When an instrument's drawer is shut, its rear end must always come to the same place sideways and in height. This pin, fixed to the frame behind, does that and also stops the drawer.

Datum is the frame plate's front face, on the pin's axis. The plate is 8 mm thick, with a 5.2 mm hole that can be reached from behind. The shut drawer's back wall starts 34 mm in front of the datum; it is 2.5 mm thick and has a 6 mm hole. The drawer may arrive 1 mm off the axis. It must be able to go 1 mm past its shut place, for the latch to drop, and no further, under a push of 100 N. Beyond the wall, 15 mm are free.

The pin's place must be adjustable by 0.5 mm at assembly. Air at 37 °C and 95% humidity. 300 a year.

Damp air and a sliding fit call for stainless; 303 turns well, and the whole shape is round.

The body is 10 mm across and 33 mm long, so its shoulder stands 1 mm behind the shut drawer's wall and stops it there. The push of 100 N lands on the ring between 6 and 10 mm diameter, 50 mm², which makes 2 MPa.

In front of the shoulder the nose is 5.94 mm across for 4 mm. The 2.5 mm wall lies fully on this part when shut, with 0.06 mm of play in its hole. Then the nose tapers over 5 mm to a 3 mm tip, which finds the hole from 1.5 mm off the axis.

An M4 thread in the rear end takes a screw through the frame. In the 5.2 mm hole that screw leaves 0.6 mm of float either way, so the pin can be set with the drawer shut and then tightened.

The part in CadQuery (millimetres):

```python
"""Seat pin."""

import cadquery as cq

PLATE = 8
REAR_X = 2
DRAWER_X = (44, 453)
OVERTRAVEL = 1
PITCH = {2: 0.4, 2.5: 0.45, 3: 0.5, 4: 0.7, 5: 0.8, 6: 1}


def tap(body, d, depth):
    """Coarse thread at its major diameter, up from the origin; it is drilled three pitches deeper."""
    thread = cq.Workplane("XY").circle(d / 2).extrude(depth)
    drill = cq.Workplane("XY").circle((d - PITCH[d]) / 2).extrude(depth + 3 * PITCH[d])
    return body.cut(thread).cut(drill)


SEAT_L = DRAWER_X[0] - OVERTRAVEL - REAR_X - PLATE
SEAT_PROFILE = [(0, 0), (5, 0), (5, SEAT_L), (2.97, SEAT_L), (2.97, SEAT_L + 4), (1.5, SEAT_L + 9), (0, SEAT_L + 9)]

# its nose takes out the slides' play; its shoulder stops the drawer a little past the latch's place
pin = cq.Workplane("XZ").polyline(SEAT_PROFILE).close().revolve(360, (0, 0, 0), (0, 1, 0))
pin = tap(pin, 4, 10)

result = pin
```
